A 5.5 kg drawer, with its centre of mass some 290 mm behind its front edge, slides 380 mm out behind a plate reader's box on two of these, 400 a year, one on each side and without grease. From the box's side wall, floor and rear edge, the drawer's 6 mm aluminium floor has its side edge 16 mm from the wall and its underside 1.5 mm up, and a stop screw in it, with a head 5.5 mm wide and 22 mm from the wall, must be caught 16 mm short of the rear edge. The box floor has holes 9 mm from the wall, 178 and 338 mm from the rear edge for M3 screws, and 28 and 488 mm for the M6 studs of the feet, which carry 50 N each; the box is 516 mm long inside, with a 1.5 mm bend at the wall.

The drawer floor has to slide dry, hang out 380 mm and stop. Acetal slides dry on anodised aluminium, and at 400 a year I mill it from bar.

A groove 6.3 mm high takes the 6 mm floor, with 0.3 mm beside its edge. Fully out, 132 mm of floor stays in the runners. The overhang then lifts its front with 54 N x 158 / 132 = 65 N, about 32 N a side. The lip above the groove holds it down and is 5.2 mm thick.

That lip is cut back to 2.8 mm over the middle 484 mm, so the stop screw's head can pass. The full lip left at each end, 12 mm long, catches it. Both ends are alike, so one part serves left and right.

The body is 13 mm high, which gives the feet's M6 studs a long thread in a soft material. It stands 2 mm off the wall, clear of the bend.

CAD program (build123d, mm):

```python
"""Runner. The origin is on the box floor, 9 mm from the side wall and 258 mm from the rear edge; x points to the wall, y runs along the box and z is up."""

from build123d import *

DOWN = (0, 0, -1)
RIGHT = (1, 0, 0)
REAR = (0, 1, 0)
SIDES = (-1, 1)
CUT = Mode.SUBTRACT
PITCH = {3: 0.5, 4: 0.7, 5: 0.8, 6: 1, 10: 1.5}
SHEET = 1.5


def facing(out, points):
    """Places for screws and holes whose heads look along out."""
    return [Location(Plane(point, x_dir=REAR if out[0] else RIGHT, z_dir=out)) for point in points]


def span(size, middle=0):
    return middle - size / 2, middle + size / 2


FOOT_H, SLAB = 10, 6
BOX_FLOOR = FOOT_H + SHEET
FEET, RUNNER_SCREWS = (facing(DOWN, [(0, s * y, -SHEET) for s in SIDES]) for y in (230, 80))
RUNNER_GROOVE = -6.7
RUNNER_RELIEF = 484
BED = 19


def block(x, y, z, radius=0, mode=Mode.ADD):
    """A box between pairs of coordinates, with its upright edges rounded."""
    box = Solid.make_box(*(abs(b - a) for a, b in (x, y, z)), Plane((min(x), min(y), min(z))))
    add(box.fillet(radius, box.edges().filter_by(Axis.Z)) if radius else box, mode=mode)


def rod(d, start, end, places=((0, 0),), mode=Mode.ADD):
    """A cylinder along the z of each place."""
    with Locations(*places), Locations((0, 0, (start + end) / 2)):
        Cylinder(d / 2, abs(end - start), mode=mode)


def tapped(places, m, grip, depth):
    """Threads that start grip below the screw heads, with the tap drill's run-out."""
    rod(m, -grip, -grip - depth, places, CUT)
    rod(m - PITCH[m], -grip, -grip - depth - 2 * PITCH[m], places, CUT)


with BuildPart() as runner:
    block((-13, 7), span(508), (0, 13))
    block((-13, RUNNER_GROOVE), span(508), (BED - SLAB - BOX_FLOOR, BED - BOX_FLOOR + 0.3), mode=CUT)
    block((-13, -9.5), span(RUNNER_RELIEF), (BED - BOX_FLOOR, 13), mode=CUT)  # the way of the stop screw
    rod(6, 0, -15, FEET, CUT)
    tapped(RUNNER_SCREWS, 3, SHEET, 7.5)

result = runner.part
```
